Job: close the body side of a flat hip motor and carry its whole rotor. Distances are from the joint with the housing, positive into the motor.

- Housing: 88.6 mm bore; six M2 screws and two 2.5 mm guide dowels on a 92.8 mm circle. The screws are evenly spaced. The dowels are 12 mm long and lie opposite each other, each 15 degrees clockwise of a screw as seen from the motor.
- Rotor bearings: two of 8 x 16 x 5 mm, side by side from -4 to +6. A spiral ring in a groove of 16.6 mm keeps them in.
- Rotor: its web turns 1.3 mm inside the joint. Round the bearings it leaves a space 21.2 mm across, up to +8.3.
- A snap-on guard grips a round edge of 97 mm and has its floor at -5.
- The magnets run 0.5 mm from the stator and pull toward it, at up to 667 rpm. As the rotor goes in, they meet the stator when the plate is still 6.5 mm short of the joint.
- Keep it light, since it is worn. 80 a year.

With a magnetic gap of 0.5 mm, the bearings must be true to the housing. So I turn the 88.6 mm spigot and the 16 mm bearing bore in one chucking, from 6061 bar. Pockets and holes are milled afterwards.

The bearings sit in a 20 mm hub that reaches into the rotor's hollow, with 0.6 mm of air round it. This uses length the motor already has. They rest against a 1 mm lip on the body side, and the spiral ring closes the other end.

The plate is 2.4 mm thick. Six pockets, 1.2 mm deep, take out weight and leave spokes of 4 mm that run from the hub to the screws. Past the housing the rim stays 1.6 mm thick, as an edge for the guard to snap over. The dowels are pressed into the plate. They find their holes before the magnets reach the stator, and keep them from jumping onto it.

The part in OpenSCAD (millimetres):

```openscad
// End plate. Carries both rotor bearings. z points into the motor, and the joint with the housing is at z = 6.

$fn = 192;
eps = 0.01;

LEAD_IN = 0.3;
HOUSING_BORE = 88.6;
HOUSING_FROM = 6;
LID_SCREWS = 6;
LID_PCD = 92.8;
LID_HOLE = 2.4;
GUIDE_D = 2.5;
GUIDE_TURNS = [15, 195];
PLATE_D = 97;
PLATE_FROM = 4.4;
PLATE_TO = 6.8;
PLATE_POCKET = 1.2;
HUB_D = 20;
HUB_FROM = 1;
HUB_TO = 13.8;
ROTOR_BEARING = [8, 16, 5];
ROTOR_BEARING_Z = 2;
ROTOR_GROOVE = 16.6;
ROTOR_GROOVE_W = 0.56;
ROTOR_SEAT_Z = ROTOR_BEARING_Z + 2 * ROTOR_BEARING[2];
GROUND_PRESS = 0.02;
SLIP = 0.03;

function polar(r, degrees) = [r * cos(degrees), r * sin(degrees)];

function xy(p) = [p[0], p[1]];

// The point at a distance from p towards q.
function towards(p, q, distance) = p + distance * (q - p) / norm(q - p);

// The outline with a chamfer at each corner that has a third number.
function broken(points) = let (n = len(points)) [
    for (k = [0 : n - 1])
        let (p = points[k])
        each len(p) > 2
            ? [for (q = [points[(k + n - 1) % n], points[(k + 1) % n]]) towards(xy(p), xy(q), p[2])]
            : [p]
];

// A cylinder on the z axis, from z0 to z1.
module rod(d, z0, z1) {
    translate([0, 0, z0])
        cylinder(d = d, h = z1 - z0);
}

module turned(points) {
    rotate_extrude()
        polygon(broken(points));
}

LID_TURNS = [for (k = [0 : LID_SCREWS - 1]) 90 + 360 * k / LID_SCREWS];
LID_PLACES = [for (turn = LID_TURNS) polar(LID_PCD / 2, turn)];
GUIDE_PLACES = [for (turn = GUIDE_TURNS) polar(LID_PCD / 2, turn)];
GUIDE_SEAT = GUIDE_D - GROUND_PRESS;
END_PLATE_PROFILE = [
    [7, HUB_FROM],
    [HUB_D / 2, HUB_FROM, LEAD_IN],
    [HUB_D / 2, PLATE_FROM],
    [PLATE_D / 2, PLATE_FROM, LEAD_IN],
    [PLATE_D / 2, HOUSING_FROM],
    [(HOUSING_BORE - SLIP) / 2, HOUSING_FROM],
    [(HOUSING_BORE - SLIP) / 2, PLATE_TO, 0.2],
    [HUB_D / 2, PLATE_TO],
    [HUB_D / 2, HUB_TO, 0.2],
    [ROTOR_BEARING[1] / 2, HUB_TO, LEAD_IN],
    [ROTOR_BEARING[1] / 2, ROTOR_BEARING_Z],
    [7, ROTOR_BEARING_Z],
];

// The outlines of six pockets between spokes, which point at the screws.
module sectors(inner, outer, rib, radius) {
    offset(r = radius)
        offset(delta = -radius)
            difference() {
                circle(outer);
                circle(inner);
                for (k = [0 : LID_SCREWS / 2 - 1])
                    rotate(LID_TURNS[k])
                        square([3 * outer, rib], center = true);
            }
}

difference() {
    turned(END_PLATE_PROFILE);
    rod(ROTOR_GROOVE, ROTOR_SEAT_Z, ROTOR_SEAT_Z + ROTOR_GROOVE_W);
    translate([0, 0, PLATE_TO - PLATE_POCKET])
        linear_extrude(PLATE_POCKET + eps)
            sectors(15, 41.5, 4, 4.2);
    for (place = LID_PLACES)
        translate(place)
            rod(LID_HOLE, PLATE_FROM - eps, PLATE_TO);
    for (place = GUIDE_PLACES)
        translate(place)
            rod(GUIDE_SEAT, PLATE_FROM - eps, PLATE_TO);
}
```
